A small fan's sleeve bearing is soaked in oil, and its shaft lies level. Oil that creeps out of the sleeve's end mustn't be flung out of the bearing tube. Design the cover that holds it back.

Datum: the shoulder in the tube on which the cover lies. The seat is 8.4 mm in diameter, and the tube's mouth is 0.8 mm above the shoulder. After the cover is in, the mouth is staked inward to 7.8 mm, and that needs 0.3 mm of the height. The sleeve ends 0.4 mm below the shoulder. The shaft is 2.97 mm in diameter, has 0.03 mm of play, turns at 2,500 rpm and must never touch the cover. Make 40,000 a year, as cheaply as possible.

A flat ring is enough, because the staked mouth does the holding. Staking needs 0.3 mm of the 0.8 mm, so the ring is 0.5 mm thick.

Its outside is 8.3 mm, so it drops into the seat with 0.1 mm of play. The staked edge overlaps it by 0.25 mm all round.

The 3.4 mm hole leaves about 0.2 mm round the shaft. That is more than the shaft's play and the ring's own play in its seat together, so the two can't touch, yet it is narrow enough to hold back most of the oil.

Brass strip resists oil and doesn't rust. A compound die pierces and blanks the ring in one stroke, which keeps hole and rim concentric, and tumbling takes off the burr.

The model, in CadQuery:

```python
"""Oil cover."""

import cadquery as cq

OIL_D = 8.3
OIL_HOLE = 3.4
OIL_T = 0.5

result = (
    cq.Workplane("XY")
    .circle(OIL_D / 2)
    .circle(OIL_HOLE / 2)
    .extrude(OIL_T)
)
```
